Job: hold a pruner shut by dropping into a notch in the blade, moved by a thumb button on the other side of the hook. Datum: pivot axis, u along the travel, height 0 at the hook's rear face, positive towards the button.

- **Hook:** 4 mm thick, slot 5.8 wide from u = 11.2 to 23.8, corners R1. It guides and stops the pin: centre at 14 locked, 21 free.
- **Blade, behind the hook:** 3.3 mm thick. Notch walls 4.2 and 4.6 mm either side of the line, floor at u = 8.7, mouth at 15. The hub that sweeps past when free reaches 15.5.
- **Handle:** leaves 3.8 mm of depth behind the hook.
- **Guide plate:** slot 4.8 wide, up to height 5.5.
- **Spring washer:** bore 3.7 mm; needs 0.55 mm between plate and button.
- **Button:** bore 2.5, floor 1.5 thick, in a dish 6.5 wide and 1.2 deep. Fixed for good.

The return spring loads the notch with about 80 N. The thumb pushes off-centre. 100,000 a year.

One end must resist wear and the other must be riveted, so I cold-head the pin in 16MnCr5 and case-harden only head and neck, with stem and tail masked against carbon. The quench still brings a tail this thin to about 40 HRC, too hard to spin, so it is then annealed by induction while the head is kept cool.

The head is 10 mm long, 8 wide and 2.8 deep. Locked, it reaches from u = 9 into the notch; free, it starts at 16, half a millimetre outside the hub. Its length also steadies the pin when the thumb pushes high on the button.

The neck is 5.6 mm square, which keeps the head lined up with the slot and stops on the slot's ends. It is 3.5 mm high, so it stays within the hook. A short cone leads to a 3.5 mm stem through plate and washer.

The stem ends in a shoulder at height 6.05. The button is riveted hard against it, so the shoulder's height, less the 5.5 mm of hook and plate, sets the washer's 0.55 mm gap, whatever the riveting force. The soft 2.4 mm tail is spun to a dome 4.5 mm wide and 0.7 high, which stays below the button's rim.

The model, in FreeCAD:

```python
"""Lock pin. As set: its tail is spun to a dome in the button's dish.

X runs along u, but from the pin's own axis, which is at u = 14 locked and 21 free; Z is the brief's height.
"""

import math

import FreeCAD as App
import Part
from FreeCAD import Vector

SQUARE_R = 1
PLATE_T = 1.2
TRACK_H = 0.3
PIN_DOME_D = 4.5
BUTTON_FLOOR = 1.5
PIN_DOME_H = 0.7
PIN_HEAD_L, PIN_HEAD_W, PIN_HEAD_R, PIN_HEAD_H = 10, 8, 1.5, 2.8  # long, so that the thumb can't cock it
PIN_NECK = 5.6
PIN_NECK_L = 3.5
PIN_STEM = 3.5
PIN_TAIL = 2.4
WAVE_T = 0.15
WAVE_BOW = 0.4
HOOK_T = 4
PLATE_TOP = HOOK_T + PLATE_T
BUTTON_Z = PLATE_TOP + TRACK_H + WAVE_T + WAVE_BOW


def rounded_block(length, width, height, radius, z):
    """Block centred on the Z axis, standing on z, with its upright edges rounded."""
    block = Part.makeBox(length, width, height, Vector(-length / 2, -width / 2, z))
    uprights = [e for e in block.Edges if abs(e.tangentAt(e.FirstParameter).z) > 0.9]
    return block.makeFillet(radius, uprights)


def pin_body(tip):
    """Oblong head, square neck, stem and tail; the stem's shoulder carries the button and sets the washer's squeeze."""
    head = rounded_block(PIN_HEAD_L, PIN_HEAD_W, PIN_HEAD_H, PIN_HEAD_R, -PIN_HEAD_H)
    neck = rounded_block(PIN_NECK, PIN_NECK, PIN_NECK_L, SQUARE_R, 0)
    stem_z = HOOK_T + 0.3
    cone = Part.makeCone(PIN_NECK / 2 - 0.3, PIN_STEM / 2, stem_z - PIN_NECK_L, Vector(0, 0, PIN_NECK_L))
    stem = Part.makeCylinder(PIN_STEM / 2, BUTTON_Z - stem_z, Vector(0, 0, stem_z))
    tail = Part.makeCylinder(PIN_TAIL / 2, tip - BUTTON_Z, Vector(0, 0, BUTTON_Z))
    return head.multiFuse([neck, cone, stem, tail])


top = BUTTON_Z + BUTTON_FLOOR
dome_r = ((PIN_DOME_D / 2) ** 2 + PIN_DOME_H ** 2) / (2 * PIN_DOME_H)
half_angle = math.atan2(PIN_DOME_H, PIN_DOME_D / 2)
dome = Part.makeSphere(
    dome_r,
    Vector(0, 0, top + PIN_DOME_H - dome_r),
    Vector(0, 0, 1),
    90 - 2 * math.degrees(half_angle),
    90,
    360,
)

result = pin_body(top).fuse(dome).removeSplitter()
Part.show(result)
```
